The radiator of a standby generator set has a brass water tank above its core and another below, and the long walls of each need ties against the coolant's pressure. The walls are 3 mm thick and 130 mm apart over their outer faces; each is soft soldered along one edge and folded into the tank's roof or floor along the other, with 112 mm free between. Eight ties cross each tank halfway up that height, 100 mm apart, in holes cut to suit them; the pressure reaches 0.085 MPa in the lower tank, the coolant is water with glycol, and 4,800 ties are needed a year.

Without ties, the pressure would bow the walls outward and pry at their soft-soldered edges. A tie at mid-height halves the free span, which cuts the bending beside it to about a quarter.

Even if one tie carried its whole strip of wall, the pull would be 0.085 × 100 × 112 = 950 N. On a 6 mm rod that is 950 / 28.3 = 34 MPa, which brass withstands even when brazing has softened it.

The tie is plain rod, sawn to length, with no thread or head to machine on 4,800 pieces a year. At 134 mm it stands 2 mm proud of each wall, so a fillet of silver braze can form round it outside, where it can be seen and sealed. Brass matches the tank, so the two metals do not corrode each other in the coolant.

The part in CadQuery (millimetres):

```python
"""Water tank stay."""

import cadquery as cq

WATER_TANK_W = 130
WATER_STAY_D = 6
WATER_STAY_L = WATER_TANK_W + 4

result = cq.Workplane("XY").circle(WATER_STAY_D / 2).extrude(WATER_STAY_L)
```
